Please design the outer bearing for a small cam in a vending robot's cup. The cam makes one turn for each drink sold, at 50 rpm, and is greased.

Datum: the cup-side face of a 1 mm steel plate with an 11 mm hole. The cam's end is an 8 mm acetal journal that runs from 1.2 mm on the cup side to 1.8 mm beyond the datum face. At 1.2 mm the cam steps up to a shoulder about 11 mm across. Behind the plate lies a second one, 2 mm thick, with a 12.5 mm hole on the same axis.

The cam is pushed with up to 70 N, 12 mm from the motor's flange; the middle of the journal is 23.3 mm from that flange. The bearing must stay in place when the plate is taken off for service. 3,000 a year.

The journal's share of the load is 70 x 12 / 23.3 = 36 N. Running straight in the 1 mm plate it would wear a groove, so the bush's work is to give it length.

The bush is moulded in PBT. POM would be the usual choice, but the journal is acetal too, and acetal on acetal wears fast and squeaks wherever the grease gets thin. PBT moulds as well and runs well on acetal at this speed with grease. The bore is 8.2 mm and the bush 3.5 mm long. It covers 2.8 mm of the journal, so the pressure is 36 / (8 x 2.8) = 1.6 MPa.

A flange 15 mm across and 1 mm thick lies on the cup side. It leaves 0.2 mm to the cam's shoulder, so the cam can't wander toward the plate. The spigot measures 11.06 mm for the 11 mm hole; this light press holds it when the plate comes off. It is 2.5 mm long and ends in the larger hole behind, which it doesn't touch. Its end tapers to 10.4 mm so that it starts easily.

The part in OpenSCAD (millimetres):

```openscad
// Cam bush.

$fn = 96;

eps = 0.01;

// PBT, not POM: the journal that turns in it is acetal
cam_bush_profile = [[4.1, -2.5], [5.2, -2.5], [5.53, -2], [5.53, 0], [7.5, 0], [7.5, 1], [4.1, 1]];

// Revolves a profile of (radius, z) about the z axis.
module turned(points) {
    rotate_extrude() polygon(points);
}

turned(cam_bush_profile);
```
